- Keeps walls and door frames away from the two left propellers of an indoor quadcopter.
- Datum: middle of the four rotors, x left, y rearward; z from the guard's underside (mm).
- Propellers: 89 diameter at x 89.5, y ±50; tips turn about 2 below the underside.
- Fixing: M3 posts at x 29, y −38.5 and 34, heads flush on top.
- Seats: fuselage top from x 21 to 37 beside each post, and a 5.5 pillar at x 39, y 48.5.
- Fuselage above z 0: nose side at x 23.7 back from y −80.8; collar at 23.7 to y −9.5, with a slot 2.7 high, y −48 to −28, reaching in to x 20; battery hood at x 20 behind it.
- Room: x to 160, y ±120.
- Load: 50 N up or down on the rim; must not stay bent.
- 300 a year.

A guard that keeps a bend would rub the blades, so it has to spring back. I choose glass-epoxy laminate, 2.4 mm thick, which leaves 0.3 mm of play in the collar's slot. The outline is routed and the two screw holes countersunk.

Both rings are one piece. Each opening is 93 mm, 2 mm clear of the blades, inside a ring 9 mm wide, so a wall stops 11 mm from the tips. The openings leave a 7 mm web between them. A window between rings and root takes out mass, and a 38 mm radius fills the outer waist where the rings meet.

The root reaches in to x 21 beside both posts. It therefore bears 8 mm to either side of each screw and resists a push in both directions. In front this reach is a tongue under the collar; behind the collar it starts again at y −7.5. Breaking load is estimated near 70 N, to be tested.

The part in build123d (millimetres):

```python
"""Guard left."""

import math
from functools import cache
from build123d import *

SIDES = (1, -1)
CUT = Mode.SUBTRACT
M3_CLEAR = 3.2
M3_SINK = 6.72                                # ISO 10642 M3 head
ROTOR_X, ROTOR_Y = 89.5, 50
RING_IN = 46.5
RING_OUT = 55.5
GUARD_T = 2.4
GUARD_ROOT, GUARD_TIP, GUARD_HEEL = 24, -80.5, 36
GUARD_SEAT = (21, 37)                         # it bears on the fuselage top 8 to either side of its screws
GUARD_TONGUE, GUARD_STEP, STEP_R = (-46, -30), -7.5, 1.7   # y of the tongue under the collar, and of the step behind it
WAIST_R, ROOT_R, RING_HOLE = 38, 30, 2.5
GUARD_WINDOW_X, GUARD_WINDOW_R = 37, 57
POST_X = 29
POST_YS = (-38.5, 34)


def polar(r, angle, centre=(0, 0)):
    return centre[0] + r * math.cos(math.radians(angle)), centre[1] + r * math.sin(math.radians(angle))


def corners(sketch, *places):
    """The corners of a sketch that lie nearest to these places."""
    return [min(sketch.vertices(), key=lambda v: math.dist((v.X, v.Y), p)) for p in places]


RING_HOLES = [polar((RING_IN + RING_OUT) / 2, end * 45, (ROTOR_X, end * ROTOR_Y)) for end in SIDES]


@cache
def make_guard_left():
    rear = (ROTOR_X, ROTOR_Y)
    reach = math.dist(rear, (GUARD_ROOT, GUARD_HEEL))
    heel_tangent = polar(RING_OUT, math.degrees(math.atan2(GUARD_HEEL - ROTOR_Y, GUARD_ROOT - ROTOR_X) - math.acos(RING_OUT / reach)), rear)
    steps = [GUARD_HEEL, GUARD_STEP, *GUARD_TONGUE[::-1]]
    root = [(x, y) for k, y in enumerate(steps) for x in (GUARD_ROOT, GUARD_SEAT[0])[::(-1) ** k]]
    with BuildSketch() as window:
        with Locations((GUARD_WINDOW_X, 0)):
            Rectangle(40, 2 * ROTOR_Y - 20, align=(Align.MIN, Align.CENTER))
        with Locations((ROTOR_X, -ROTOR_Y), rear):
            Circle(GUARD_WINDOW_R, mode=CUT)
        fillet(window.vertices(), 5)
    with BuildPart() as guard:
        with BuildSketch() as outline:
            Polygon((GUARD_ROOT, GUARD_TIP), (ROTOR_X, GUARD_TIP), rear, heel_tangent, *root, align=None)
            with Locations((ROTOR_X, -ROTOR_Y), rear):
                Circle(RING_OUT)
            fillet(corners(outline, (ROTOR_X + 24, 0)), WAIST_R)
            fillet(corners(outline, (GUARD_ROOT + 19, GUARD_TIP)), ROOT_R)
            fillet(corners(outline, *[(GUARD_ROOT, y) for y in steps]), STEP_R)
            fillet(corners(outline, (GUARD_ROOT, GUARD_TIP), *[(GUARD_SEAT[0], y) for y in steps]), 1)
            with Locations((ROTOR_X, -ROTOR_Y), rear):
                Circle(RING_IN, mode=CUT)
            with Locations(*RING_HOLES):
                Circle(RING_HOLE / 2, mode=CUT)
            add(window.sketch, mode=CUT)
        extrude(amount=GUARD_T)
        with Locations(*[(POST_X, y, GUARD_T) for y in POST_YS]):
            CounterSinkHole(M3_CLEAR / 2, M3_SINK / 2, GUARD_T, counter_sink_angle=90)
    return guard.part


result = make_guard_left()
```
